The right end of a floor scrubber's brush chamber carries both brush drives; this is its end wall. In mm: y ahead of the axle, z above the floor.

It closes a 2 mm stainless hood, outside y 76–279, z 12–77, with a ridge through (118, 77), (136, 88), (184, 88), (202, 77). Two bearing housings bolt to its outer face at y 164 and 238, z 36: three M3 each on an 18 mm radius, at 30°, 150° and 270°. Their 22 mm bearings lie open toward the wall, and a 12 mm shaft end passes through. A motor bracket's 3 mm foot meets that face at z 70–73, with 20 mm tabs at y 164 and 238. A guard takes M3 at y 124 and 281.5, z 30 and 46.

Each belt pulls 109 N, 22.5 mm outboard. The chamber sinks 8 mm as bristles wear. Detergent everywhere; 4,000 a year.

It has to be welded to a stainless hood and stand in detergent, so it is stainless 304, laser cut flat and passivated after welding.

The outline follows the hood's end, ridge included. On both sides of the ridge it stands 3 mm proud of the top, and at the rear 2 mm, which gives the weld a ledge. At the front it runs on by 8 mm to take two of the guard's screws. Its lower edge stays level with the hood at 12 mm, so 4 mm remain when the bristles are spent.

Each shaft passes through a 19 mm hole. That clears the 12 mm shaft end, and leaves a 1.5 mm lip that keeps the 22 mm bearing in its housing.

A belt tilts its housing with 109 · 22.5 = 2.5 N m. Over the 27 mm height of the screw triangle that is about 91 N, which M3 threads tapped in the 3 mm plate can take. Two slots with 0.15 mm of play place the motor bracket for welding.

The part in build123d (millimetres):

```python
"""Drive plate."""

import math
from build123d import *

TAB_L = 20
TAB_PLAY = 0.15
ROLLER_D = 72
ROLLER_Y = (164, 238)
ROLLER_Z = ROLLER_D / 2
HOOD_HALF = 204
HOOD_Y = (76, 279)
HOOD_Z = (12, 77)
END_T = 3
END_X = HOOD_HALF + END_T
RIDGE = [(118, HOOD_Z[1]), (136, 88), (184, 88), (202, HOOD_Z[1])]
MOTOR_FOOT = 70
HOUSING_HOLES = [(18 * math.cos(math.radians(a)), 18 * math.sin(math.radians(a))) for a in (30, 150, 270)]
GUARD_Y = (133, 269)
GUARD_SCREWS = [(y, z) for y in (GUARD_Y[0] - 9, HOOD_Y[1] + 2.5) for z in (30, 46)]
PLANES = {"x": Plane.YZ, "y": Plane.XZ, "z": Plane.XY}
UP = (0, 0, 1)


def polyline(points, closed=True):
    """Lines through (u, v) points; a third number rounds that corner."""
    at, corners = [Vector(p[0], p[1]) for p in points], []
    for k, p in enumerate(points):
        if len(p) < 3 or not p[2]:
            corners.append([at[k]])
            continue
        a, b = (at[k - 1] - at[k]).normalized(), (at[(k + 1) % len(at)] - at[k]).normalized()
        half = math.radians(a.get_angle(b)) / 2
        reach = p[2] / math.tan(half)
        corners.append([at[k] + a * reach, at[k] + (a + b).normalized() * (p[2] / math.sin(half) - p[2]), at[k] + b * reach])
    edges = []
    for k, corner in enumerate(corners):
        if len(corner) == 3:
            edges.append(Edge.make_three_point_arc(*corner))
        if (closed or k < len(at) - 1) and (corners[(k + 1) % len(at)][0] - corner[-1]).length > 1e-6:
            edges.append(Edge.make_line(corner[-1], corners[(k + 1) % len(at)][0]))
    return edges


def outline(points):
    return Face(Wire(polyline(points)))


def span(u0, u1, v0, v1, r=0):
    return outline([(u0, v0, r), (u1, v0, r), (u1, v1, r), (u0, v1, r)])


def oblong(size, r=0, at=(0, 0), grow=0):
    w, h = size[0] / 2 + grow, size[1] / 2 + grow
    return span(at[0] - w, at[0] + w, at[1] - h, at[1] + h, min(r + grow, w, h) if r else 0)


def disc(d, at=(0, 0)):
    return Face(Wire(Edge.make_circle(d / 2, Plane((*at, 0)))))


def around(centre, spots):
    return [(centre[0] + u, centre[1] + v) for u, v in spots]


def inward(face, edge, t):
    middle = Vector(UP).cross(edge % 0.5)
    return Vector(UP).cross(edge % t) * (1 if face.is_inside(edge @ 0.5 + middle * 0.02) else -1)


def rim(face, inset, z):
    """A smooth outline, moved in by inset and lifted to z."""
    spots = [(e, [e @ t + inward(face, e, t) * inset + Vector(0, 0, z) for t in (0, 0.5, 1)]) for e in face.edges()]
    return Wire([Edge.make_line(p[0], p[2]) if e.geom_type == GeomType.LINE else Edge.make_three_point_arc(*p) for e, p in spots])


def wrapped(face, profile):
    """The solid whose side is a profile of (inset, z) led round a smooth outline of lines and arcs."""
    faces = [Face(rim(face, *profile[k][:2])) for k in (0, -1)]
    for edge in face.edges():
        way = inward(face, edge, 0)
        for part in (Plane(edge @ 0, x_dir=way, z_dir=way.cross(Vector(UP))) * e for e in polyline(profile, closed=False)):
            if edge.geom_type == GeomType.LINE:
                faces.append(Face.extrude(part, edge @ 1 - edge @ 0))
            else:
                faces.append(Face.revolve(part, math.degrees(edge.length / edge.radius), Axis(edge.arc_center, (edge @ 0 - edge.arc_center).cross(edge % 0))))
    return Solid(Shell(faces)).fix()


def prism(on, face, a, b, draft=0):
    """A sketch extruded from a to b along an axis or a plane's normal; it narrows toward b by draft."""
    plane, (a, b) = PLANES.get(on) if isinstance(on, str) else on, (-a, -b) if on == "y" else (a, b)
    inset = abs(b - a) * math.tan(math.radians(draft))
    if not draft:
        return plane * Solid.extrude(face.moved(Pos(0, 0, a)), (0, 0, b - a))
    if len(face.edges()) == 1:
        circle = face.edge()
        return plane * Solid.make_cone(circle.radius, circle.radius - inset, abs(b - a), Plane(circle.arc_center + Vector(0, 0, a), z_dir=(0, 0, b - a)))
    return plane * wrapped(face, [(0, a), (inset, b)])


def pad(on, face, a, b, draft=0):
    add(prism(on, face, a, b, draft))


def pocket(on, face, a, b, draft=0):
    add(prism(on, face, a, b, draft), mode=Mode.SUBTRACT)


def holes(on, spots, d, a, b, draft=0):
    add([prism(on, disc(d, at), a, b, draft) for at in spots], mode=Mode.SUBTRACT)


(y0, y1), (z0, z1), top = HOOD_Y, HOOD_Z, RIDGE[1][1]
edge = [(y0 - 2, z0, 2), (y1, z0, 4), (y1 + 8, z0 + 8, 4), (y1 + 8, z1 + 3, 4), (RIDGE[3][0], z1 + 3, 6), (RIDGE[2][0] + 4, top, 6), (RIDGE[1][0] - 4, top, 6), (RIDGE[0][0], z1 + 3, 6), (y0 - 2, z1 + 3, 4)]
with BuildPart() as plate:
    pad("x", outline(edge), HOOD_HALF, END_X)
    for y in ROLLER_Y:
        holes("x", [(y, ROLLER_Z)], 19, 200, 210)
        holes("x", around((y, ROLLER_Z), HOUSING_HOLES), 3, 200, 210)
        pocket("x", oblong((TAB_L, END_T), at=(y, MOTOR_FOOT + END_T / 2), grow=TAB_PLAY), 200, 210)
    holes("x", GUARD_SCREWS, 3, 200, 210)

result = plate.part
```
